- The outer wall round the front and both sides of a bench machine's base; 120 a year.
- Datum: bench top, at the middle of the machine's front. The machine is 420 mm wide.
- A bed plate, 412 mm wide, starts 4 mm behind the front, with 15 mm corner radii. Its underside is 26.5 mm up, with M4 threads 200 mm to either side, at 40, 200 and 360 mm from the front.
- Two rubber feet are screwed under the bed, 114 mm from the front and 186 mm to either side. Their 12 mm hubs reach up to the bed; the rest, up to 42 mm wide, ends 24.5 mm up.
- A sloped control panel is welded in at the front. It starts 54 mm up and leans back at 54° to the horizontal.
- Behind it a deck, 417 mm wide, is welded in with its top 108 mm up.
- The upper housing's side walls start 381 mm from the front.
- Visible, touched and wiped daily. It is held by screws from below, and must come off together with the panel and deck.

A seam at the front would show and collect oil, so front and sides are one blank of 1.5 mm DC01. It is laser-cut, bent round two 15 mm corners, welded to panel and deck, and powder-coated.

The upper edge follows its neighbours: 54 mm above the bench at the front, up the 54° slope, then level at 108. The sides end at 379.5 mm, which leaves a seam of 1.5 to the upper housing.

Along the bottom of each side a 17 mm flange turns in under the bed, its upper face on the bed's underside at 26.5 mm. It starts 25 mm from the front, clear of the round corner, because a flange can't be folded along a curve. Its inner edge, 193 mm from the middle, passes the feet's hubs by 1 mm.

Three 5.5 mm holes in each flange take M4 screws from below. Their slack absorbs the errors of bending and welding. The bed's edges stay 2.5 mm from the walls.

CAD program (build123d, mm):

```python
"""Skirt."""

from math import cos, radians, sin
from build123d import *

WIDTH, DEPTH, HEIGHT = 420, 638, 660
SIDE = WIDTH / 2
SHEET, CORNER_R = 1.5, 15
FOOT_H = 25
DECK_Z, KNEE_Z, CONSOLE_ANGLE = 108, 54, 54
DECK_S = (DECK_Z - KNEE_Z) / sin(radians(CONSOLE_ANGLE))  # s runs up a slope from its lower edge
DECK_X = DECK_S * cos(radians(CONSOLE_ANGLE))
COLUMN_X, SEAM = 381, 1.5
SILL_W = 17
SKIRT_SCREWS = [(x, y) for x in (40, 200, 360) for y in (-200, 200)]
COVER_HOLE = 5.5  # for M4 in bent and welded covers
HANGING = (Align.CENTER, Align.CENTER, Align.MAX)
UP = (0, 0, 1)
DOWN = (0, 0, -1)
BACK = (1, 0, 0)


def facing(way, point, x_dir=None):
    return Plane(origin=point, x_dir=x_dir, z_dir=way).location


def on_bottom(z, points):
    return [facing(DOWN, (x, y, z)) for x, y in points]


def holes(places, d, depth):
    """Holes into the faces that the places stand on; a tapped hole has its thread's diameter."""
    with Locations(*places):
        Cylinder(d / 2, depth, align=HANGING, mode=Mode.SUBTRACT)


def folded(points, t=SHEET, radius=None):
    """Section of a bent sheet: the points run along one face, and the metal lies to their left."""
    near, inner = [Vector(*q) for q in points], radius or t
    lefts = [Vector(UP).cross(b - a).normalized() for a, b in zip(near, near[1:])]
    far = [q + (m + n) * t / (1 + m.dot(n)) for q, m, n in zip(near, [lefts[0], *lefts], [*lefts, lefts[-1]])]
    with BuildSketch() as section:
        add(outline(*near, *far[::-1]))
        for m, n, a, b in zip(lefts, lefts[1:], near[1:], far[1:]):
            outside, inside = (a, b) if m.cross(n).Z > 0 else (b, a)
            fillet(corners_at(section, inside), inner)
            fillet(corners_at(section, outside), inner + t)
    return section.sketch


def outline(*points):
    with BuildSketch() as shape:
        with BuildLine():
            Polyline(*points, close=True)
        make_face()
    return shape.sketch


def corners_at(shape, *points):
    return [shape.vertices().sort_by_distance(p)[0] for p in points]


def block(low, high, mode=Mode.ADD):
    with Locations(low):
        Box(*(b - a for a, b in zip(low, high)), align=Align.MIN, mode=mode)


def wrapper(front, side):
    """Sheet that runs along one side, round the front and back along the other; side is its side view."""
    with BuildPart() as skin:
        with BuildSketch() as plan:
            with Locations((front, 0)):
                Rectangle(DEPTH, WIDTH, align=(Align.MIN, Align.CENTER))
            fillet(plan.vertices().group_by(Axis.X)[0], CORNER_R)
        extrude(amount=HEIGHT)
        extrude(Plane.XZ * side, amount=WIDTH, both=True, mode=Mode.INTERSECT)
    upright = skin.faces().filter_by(lambda f: abs(f.normal_at().Z) < 1e-6)
    walls = upright.filter_by(lambda f: abs(f.normal_at().Y) > 0.1 or f.center().X < front + 1e-6)
    with BuildPart() as sheet:
        for wall in walls:
            add(Solid.thicken(wall, -SHEET))
    return sheet.part


def sills(start, end, screws):
    """Flanges that turn in under the bed on both sides."""
    rise = 4
    block((start - SHEET, -SIDE, FOOT_H), (end, SIDE, FOOT_H + rise), Mode.SUBTRACT)
    left = Plane.YZ.offset(start) * folded([(SIDE - SILL_W, FOOT_H), (SIDE, FOOT_H), (SIDE, FOOT_H + rise)])
    for section in (left, mirror(left, Plane.XZ, mode=Mode.PRIVATE)):
        extrude(section, amount=end - start, dir=BACK)
    holes(on_bottom(FOOT_H, screws), COVER_HOLE, SHEET)


end = COLUMN_X - SEAM
with BuildPart() as skirt:
    add(wrapper(0, outline((0, FOOT_H), (end, FOOT_H), (end, DECK_Z), (DECK_X, DECK_Z), (0, KNEE_Z))))
    sills(CORNER_R + 10, end, SKIRT_SCREWS)

result = skirt.part
```
